A drone's left rear arm carries a motor, a lamp and a speed controller, and folds at the body. Datum: fold pivot; x outboard, y aft, z up; mm.

- Hinge stub: 22 × 20, square to a fold axis that leans 10.5° forward. It runs 42° aft of outboard, 13.5 behind the pivot, and ends 70 along. A 3 mm pin, parallel to the fold axis, crosses it 60 along and 7.5 behind its middle. The controller's supply and signal leads come through it from the body.
- Motor mounting face: centre (252, 253, 62), axis leaning 4.2° forward and 1.6° inboard. Motor foot 36, rotor 71 across; a 56 × 2.5 plate holds it from below.
- Lamp cover: 57.4 across, 17.5 under that face.
- Controller: 83 × 43 flange centred at (79, 92, 47), its length running 42.4° aft of outboard and rising 7.5° that way; M2.5 at ±37, ±17.
- Five leads run inside from controller to motor and lamp.
- Load: 44 N thrust, 1.2 N m torque. Rotor speed is 43 Hz in hover, 65 Hz at most, and its two blades beat at twice that; avoid resonance in hover.
- Rain. 120 a year.

Stiffness rules, since the arm must not resonate at 43 Hz, nor at the blades' 86 Hz. Nylon alone is too soft at this length, so the PA12 shell is a 1 mm skin with seats for four bonded carbon spars: two 6 mm rods above and two 10 × 2 flats below. At the stub's end, 44 N × 290 mm = 12.8 N m; over 32 mm between spars that is 200 N in each. I estimate the first bend at 67 Hz vertically and 59 Hz sideways. The latter lies under full speed and the former only 3% over it; the blades' 86 Hz in hover is 28% above the former. Both bends need a test.

Sintering makes the slanted spar holes and hollow rooms without tools, which suits 120 a year. The holes leave 0.2 mm round each spar for epoxy. The beam tapers from 50 × 50 mm to about 29 × 25 at the neck, where solid cheeks hold the spar ends.

A 1.2 mm rib under the controller's outer screws steadies the rods. The 83 mm pod is a hollow ring with two webs toward the beam. Six 4.5 mm holes let out powder and rain.

The model, in FreeCAD:

```python
"""Arm rear left. The finished solid's origin lies at (251, 249, 50) from the fold pivot; its z runs out along the beam, and x is its up."""

import math
import FreeCAD as App
import Part
from FreeCAD import Vector

DRAIN_D = 4
ARM = dict(pivot=(111, 103, 274), lean=10.5, top=(362, 352, 389), heading=42.4, cant=2, dihedral=4, esc=-233, keel=0.43, heel=14,
           rows=[(-350, 50, 253, 303), (-280, 47, 268, 314), (-190, 42, 290, 326), (-70, 29, 317, 342), (-45, 33, 321, 345), (-20, 48, 324, 347)])
ARM_WALL = 1  # a skin that takes shear and twist, while the spars take the bending
RODS = dict(start=(-304, 16.4, 300.4), slope=8.5, toe=1.7, length=272, d=6)
FLATS = dict(start=(-306, 11, 265.8), slope=13.5, toe=1.2, length=278)
FLAT_W, FLAT_T = 10, 2
SPAR_WEB, SPAR_COLLAR = 1.2, 8  # walls of the knuckle's sleeve, the spars' seats and the rib; length of the rib's collars
GUSSET_AIM, WEDGE = (55, 9, 8), (-6, 8)  # each rod is tied to a corner of the sleeve (along, across, up the stub), and each flat to its underside (from, to height)
RIB_WINDOW = (11, 6, 5)  # for the leads; half width, over the beam's bottom, under the controller
CHEEK = (-58, 8)  # in the neck the spars lie in grooves of two cheeks (from along, from out), which take epoxy through the pod's window
ARM_DRAIN = 10
POD_D, POD_TOP, POD_BOTTOM, POD_FLOOR, POD_RIM = 83, 14, -17.5, 2, 3.5
POD_WALL, POD_NECK = 1, (6, 14)  # under its floor the pod is a closed ring, tied to the beam's cheeks by two webs (from, to)
POD_WINDOW = (-8, 3.6)  # between the webs, for the leads, above the beam's floor
POD_STEP, POD_RELIEF = (-27, 3.6), 0.8  # the floor is thicker toward the beam (from x, top), and thinner over the rest of the ring
ROOT_X, ROOT_Y = 21, 12.6  # the arm's two root faces
KNUCKLE_T = 20
STUB_ANGLE = 48
STUB_OFF = 13.5
STUB_W = 22
STUB_END = 70
STUB_PIN = (60, 7.5)  # along and across the stub
BOND = 0.2  # line of gap-filling epoxy
BELL_TOP = 27
BASE_D = 36
HUB_H = 5.5
CAP_T = 3
NOSE_H = 11.5
PROP_T = 6.5
PROP_Z = BELL_TOP + HUB_H
CAP_Z = PROP_Z + PROP_T
MOTOR_TOP = CAP_Z + CAP_T + NOSE_H
PLATE_D, PLATE_T, LEAD_SLOT = 56, 2.5, (-20, 11)  # motor plate, and the way for the leads (from x, width)
PLATE_SCREW_R, PLATE_SCREW_ANGLES = 23.5, (45, -45, 140, -140)  # uneven, so that it fits one way only
LIGHT_SCREW = 20.5
LENS_D = 57.4
ESC_HOLES = (37, 17)
ESC_ROOM = (66, 25, 9.4)
ESC_SEAT, ESC_SEAT_WALL, INSERT_HOLE = (81, 40.8, 5), 1.4, (3.5, 5)  # the hollow pad on the arm, and the holes in it (diameter, depth)

X, Y, Z = Vector(1, 0, 0), Vector(0, 1, 0), Vector(0, 0, 1)
WEB_SEAM, SLOT_SEAM = 196, 185  # the pod's rooms start at a web or in the slot for the leads, so that no seam splits their faces


def pos(x, y, z):
    return App.Placement(Vector(x, y, z), App.Rotation())


def turn(axis, angle):
    return App.Placement(Vector(0, 0, 0), App.Rotation(axis, angle))


def put(place, shape):
    return shape.transformed(place.toMatrix())


def merged(shape):
    """The shape with its split faces merged, where that leaves it sound."""
    try:
        whole = shape.removeSplitter()
        sound = whole.isValid() and len(whole.Solids) == len(shape.Solids) and abs(whole.Volume - shape.Volume) < 0.5
    except Exception:
        return shape
    return whole if sound else shape


def cut_all(shape, tools):
    for tool in tools:
        shape = shape.cut(tool)
    return merged(shape)


ON_YZ = turn(Vector(1, 1, 1), 120)  # x to y, y to z, z to x


def smooth(rows, x, k=1):
    """Column k of a table at x, on a curve that passes through the rows and never overshoots them."""
    rates = [(b[k] - a[k]) / (b[0] - a[0]) for a, b in zip(rows, rows[1:])]
    slopes = [rates[0], *(2 * p * q / (p + q) if p * q > 0 else 0 for p, q in zip(rates, rates[1:])), rates[-1]]
    i = min(max(sum(r[0] <= x for r in rows) - 1, 0), len(rows) - 2)
    h = rows[i + 1][0] - rows[i][0]
    t = (x - rows[i][0]) / h
    return (1 + 2 * t) * (1 - t) ** 2 * rows[i][k] + t * (1 - t) ** 2 * h * slopes[i] + t * t * (3 - 2 * t) * rows[i + 1][k] + t * t * (t - 1) * h * slopes[i + 1]


def steps(a, b, n):
    return [a + (b - a) * i / n for i in range(n + 1)]


def polar(r, angles):
    return [(r * math.cos(math.radians(a)), r * math.sin(math.radians(a))) for a in angles]


def four(x, y):
    return [(x, y), (-x, y), (-x, -y), (x, -y)]


def both_sides(half):
    return list(half) + [(-x, y, r) for x, y, r in half[::-1] if x]


def rounded(corners, z=0.0, inset=0.0):
    """A closed outline through (x, y, radius), anticlockwise, with each corner rounded; inset shrinks it all round."""
    edges, ends = [], []
    for (ax, ay, _), (bx, by, r), (cx, cy, _) in zip(corners[-1:] + corners[:-1], corners, corners[1:] + corners[:1]):
        b = Vector(bx, by, z)
        p, q = (Vector(ax, ay, z) - b).normalize(), (Vector(cx, cy, z) - b).normalize()
        half, way, mid = math.acos(p.dot(q)) / 2, 1 if q.cross(p).z > 0 else -1, (p + q).normalize()
        b = b + mid * (way * inset / math.sin(half))
        r = max(r - way * inset, 0.5) if r else 0
        ends.append((b + p * (r / math.tan(half)), b + mid * (r / math.sin(half) - r), b + q * (r / math.tan(half)), r))
    for (a, m, b, r), after in zip(ends, ends[1:] + ends[:1]):
        if r:
            edges.append(Part.Arc(a, m, b).toShape())
        edges.append(Part.LineSegment(b, after[0]).toShape())
    return Part.Wire(edges)


def prism(corners, z0, z1, inset=0.0):
    return Part.Face(rounded(corners, z0, inset)).extrude(Vector(0, 0, z1 - z0))


def along_x(corners, x0, x1, inset=0.0):
    """An outline of (y, z, radius), drawn out along x."""
    return put(ON_YZ, prism(corners, x0, x1, inset))


def oblong(x0, x1, y0, y1, r=0):
    return [(x0, y0, r), (x1, y0, r), (x1, y1, r), (x0, y1, r)]


def slab(x0, x1, y0, y1, z0, z1, r=0):
    return prism(oblong(x0, x1, y0, y1, r), z0, z1)


def post(x, y, z0, z1, d):
    return Part.makeCylinder(d / 2, z1 - z0, Vector(x, y, z0))


def turned(profile, seam=0):
    """A section of (radius, z) or (radius, z, corner radius), turned about z."""
    face = Part.Face(rounded([(*p, 0)[:3] for p in profile]))
    return put(turn(Z, seam) * turn(X, 90), face).revolve(Vector(0, 0, 0), Z, 360)


HINGE = pos(*ARM["pivot"]) * turn(X, ARM["lean"]) * turn(Z, 90)
STUB = HINGE * turn(Z, -STUB_ANGLE) * pos(0, STUB_OFF, 0)
ARM_LINE = pos(*ARM["top"][:2], 0) * turn(Z, ARM["heading"])


def arm_frame():
    """The arm's own axes: z runs out along the beam, x is its up."""
    first, last = ARM["rows"][0], ARM["rows"][-1]
    return ARM_LINE * pos(0, 0, last[2]) * turn(Y, 90 - round(math.degrees(math.atan2(last[2] - first[2], last[0] - first[0])))) * turn(Z, 180)


def motor_seat():
    return ARM_LINE * pos(0, 0, ARM["top"][2]) * turn(X, ARM["cant"]) * turn(Y, -ARM["dihedral"]) * pos(0, 0, -MOTOR_TOP)


def spar_seats(spars):
    """A pair of rods or flats. z runs out along each from its inner end, y is its up."""
    (along, out, height), slope, toe = (spars[k] for k in ("start", "slope", "toe"))
    return [ARM_LINE * pos(along, s * out, height) * turn(Z, -s * toe) * turn(Y, -slope) * ON_YZ for s in (1, -1)]


def esc_seat():
    inner, outer = (smooth(ARM["rows"], ARM["esc"] + s, 3) for s in (-ESC_HOLES[0], ESC_HOLES[0]))
    return ARM_LINE * pos(ARM["esc"], 0, (inner + outer) / 2 + 0.5) * turn(Y, -math.degrees(math.atan2(outer - inner, 2 * ESC_HOLES[0])))


PLATE_SCREWS = polar(PLATE_SCREW_R, PLATE_SCREW_ANGLES)


def arm_beam(hollow=False):
    rows, wires = ARM["rows"], []
    for s in steps(rows[0][0], rows[-1][0], 15):
        w, z0, z1 = (smooth(rows, s, k) for k in (1, 2, 3))
        outline = rounded(both_sides([(w * ARM["keel"], z0, 6), (w / 2, z1 - w * 0.09, 3), (w * 0.2, z1, 12)]), 0, ARM_WALL * hollow)
        wires.append(put(pos(s, 0, 0) * ON_YZ, outline))
    return put(ARM_LINE, Part.makeLoft(wires, True, False, False, 8))


def rod(z0, z1, grow=0):
    return post(0, 0, z0, z1, RODS["d"] + 2 * grow)


def flat(z0, z1, grow=0):
    return slab(-FLAT_W / 2 - grow, FLAT_W / 2 + grow, -FLAT_T / 2 - grow, FLAT_T / 2 + grow, z0, z1)


def root_seats():
    """Gussets round the rods and wedges round the flats, which lead the spars' push and pull into the knuckle's sleeve."""
    (s, t, z), r, half = GUSSET_AIM, RODS["d"] / 2 + SPAR_WEB, FLAT_W / 2 + SPAR_WEB
    aims = [STUB * pos(s, y, z) for y in (t, -t)]
    seats = [put(seat, slab(-half, half, *WEDGE, -40, 60)) for seat in spar_seats(FLATS)]
    for seat in spar_seats(RODS):
        x, y = min((tuple((seat.inverse() * aim).Base)[:2] for aim in aims), key=lambda p: math.hypot(*p))
        seats.append(put(seat * turn(Z, math.degrees(math.atan2(y, x))), slab(-r, math.hypot(x, y) + r, -r, r, -40, 60, r - 0.2)))
    beyond = put(STUB, slab(STUB_END, 200, -100, 100, -100, 100))
    return [solid for k in seats for solid in k.cut(beyond).Solids]


def spar_rib():
    """A frame under the controller's outer screws, with collars for the rods."""
    (half, over, under), x, rows = RIB_WINDOW, ESC_HOLES[0], ARM["rows"]
    along = ARM["esc"] + x
    depth, z = smooth(rows, along, 3) - smooth(rows, along, 2), (spar_seats(RODS)[0].inverse() * esc_seat() * pos(x, 0, 0)).Base.z
    frame = slab(x - SPAR_WEB / 2, x + SPAR_WEB / 2, -40, 40, -60, 1).cut(along_x(oblong(-half, half, over - depth, -under, 3), x - 2, x + 2))
    return [*(put(esc_seat(), s) for s in frame.Solids), *(put(seat, rod(z - SPAR_COLLAR / 2, z + SPAR_COLLAR / 2, SPAR_WEB)) for seat in spar_seats(RODS))]


def spar_holes():
    """The spars slide in from the root, to the ends of their holes."""
    return [*(put(seat, rod(-60, RODS["length"], BOND)) for seat in spar_seats(RODS)), *(put(seat, flat(-60, FLATS["length"], BOND)) for seat in spar_seats(FLATS))]


def pod_rooms():
    """Motor well with a pilot for the base, lamp room with a pilot for the plate, and the hollow ring between"""
    r, lens, plate, base, (web, web_end) = POD_D / 2, LENS_D / 2 + 0.4, PLATE_D / 2 + BOND, BASE_D / 2 + BOND, POD_NECK
    ring_room = turned(oblong(lens + POD_WALL, r - POD_WALL, POD_BOTTOM + POD_WALL, 0, 2), WEB_SEAM)
    ring_room = ring_room.cut(slab(-r, 0, web, web_end, -30, 30)).cut(slab(-r, 0, -web_end, -web, -30, 30))
    skirt = turned([(r - POD_RIM - 2, POD_FLOOR), (r - POD_WALL, POD_FLOOR, 1), (r - POD_WALL, POD_TOP - 4.5), (r - POD_RIM - 2, POD_TOP - 1)], WEB_SEAM).cut(slab(-r, -r / 2, -r, r, -30, 30))  # the rim is thin under its lip, except at the beam
    well = turned([(0, POD_BOTTOM - 1), (lens, POD_BOTTOM - 1), (lens, -PLATE_T - 1), (plate, -PLATE_T), (plate, 0), (base, 0), (base, POD_FLOOR - 0.5), (base + 0.5, POD_FLOOR), (r - POD_RIM - 1.5, POD_FLOOR), (r - POD_RIM, POD_FLOOR + 1.5), (r - POD_RIM, POD_TOP + 1), (0, POD_TOP + 1)], SLOT_SEAM)
    well = well.cut(slab(-r, POD_STEP[0], -r, r, 1, POD_STEP[1]))
    relief = turned(oblong(lens + POD_WALL, r - POD_WALL, -5, POD_RELIEF, 1), WEB_SEAM).cut(slab(-r, -r / 3, -r, r, -30, 30))
    return [*skirt.Solids, *relief.Solids, *well.Solids,
            *ring_room.Solids, along_x(oblong(-web, web, *POD_WINDOW, 1), -r - 2, -lens + 4), slab(-37, LEAD_SLOT[0], -web, web, -5, POD_TOP, 3),
            *(post(x, y, POD_BOTTOM - 1, POD_FLOOR + 1, 4.5) for x, y in polar(34, (0, 70, -70, 135, -135, 180))), *(post(x, y, -1, POD_FLOOR + 1, 2.8) for x, y in PLATE_SCREWS + polar(LIGHT_SCREW, (90, -90)))]  # powder and rain leave by the six holes


def arm():
    """A left arm with its pod, where it stands when locked."""
    pod, esc, r, t = motor_seat(), esc_seat(), POD_D / 2, KNUCKLE_T / 2 + BOND
    root = lambda inset: put(HINGE, prism(oblong(ROOT_X + BOND, 600, -600, -ROOT_Y, ARM["heel"]), -200, 200, inset))
    half, (neck, cheek), (flat_x, _, flat_z) = STUB_W / 2 + BOND, CHEEK, FLATS["start"]
    (seat_l, seat_w, seat_h), (insert_d, insert_l) = ESC_SEAT, INSERT_HOLE

    room = arm_beam(hollow=True)
    room = room.fuse(put(esc, slab(1 - ESC_ROOM[0] / 2, ESC_ROOM[0] / 2 - 1, ESC_SEAT_WALL - seat_w / 2, seat_w / 2 - ESC_SEAT_WALL, -seat_h - 0.5, -ESC_SEAT_WALL)))
    room = room.common(root(ARM_WALL))
    room = cut_all(room, [put(STUB, s) for s in (slab(0, STUB_END, -half - SPAR_WEB, half + SPAR_WEB, -t - SPAR_WEB, t + SPAR_WEB), post(*STUB_PIN, -40, 0, 7))])  # sleeve for the knuckle
    room = cut_all(room, [put(esc, post(x, y, -insert_l - 1.5, 1, 2 * insert_d)) for x, y in four(*ESC_HOLES)] + [put(pod, post(0, 0, -30, 30, POD_D + 0.4))])
    room = cut_all(room, [*root_seats(), *spar_rib(), *(put(ARM_LINE, slab(neck, 0, y0, y1, 200, 400)) for y0, y1 in ((cheek, 40), (-40, -cheek)))])

    limb = arm_beam().common(root(0))
    limb = limb.fuse(put(pod, turned([(0, POD_BOTTOM), (r, POD_BOTTOM, 3), (r, POD_TOP, 2.5), (0, POD_TOP)])))
    limb = merged(limb.fuse(put(esc, slab(-seat_l / 2, seat_l / 2, -seat_w / 2, seat_w / 2, -seat_h, 0, 3))))
    limb = cut_all(limb, room.Solids)
    limb = cut_all(limb, [put(pod, s) for s in pod_rooms()])
    limb = cut_all(limb, [*spar_holes(), put(ARM_LINE, post(flat_x - ARM_DRAIN, 0, 200, flat_z, DRAIN_D))])
    limb = cut_all(limb, [put(esc, slab(-ESC_ROOM[0] / 2, ESC_ROOM[0] / 2, -ESC_ROOM[1] / 2, ESC_ROOM[1] / 2, -7, 1, 3)), *(put(esc, post(x, y, -insert_l, 1, insert_d)) for x, y in four(*ESC_HOLES))])
    return cut_all(limb, [put(STUB, slab(0, STUB_END + 3, -half, half, -t, t)), put(STUB, post(*STUB_PIN, -45, t + 2, 3)),
                          put(HINGE, prism([(ROOT_X - 1, -29, 0), (ROOT_X + 7, -27, 0), (ROOT_X + 8, -10, 0), (ROOT_X - 1, -10, 0)], -t, t))])


result = put(arm_frame().inverse(), arm())
Part.show(result)
```
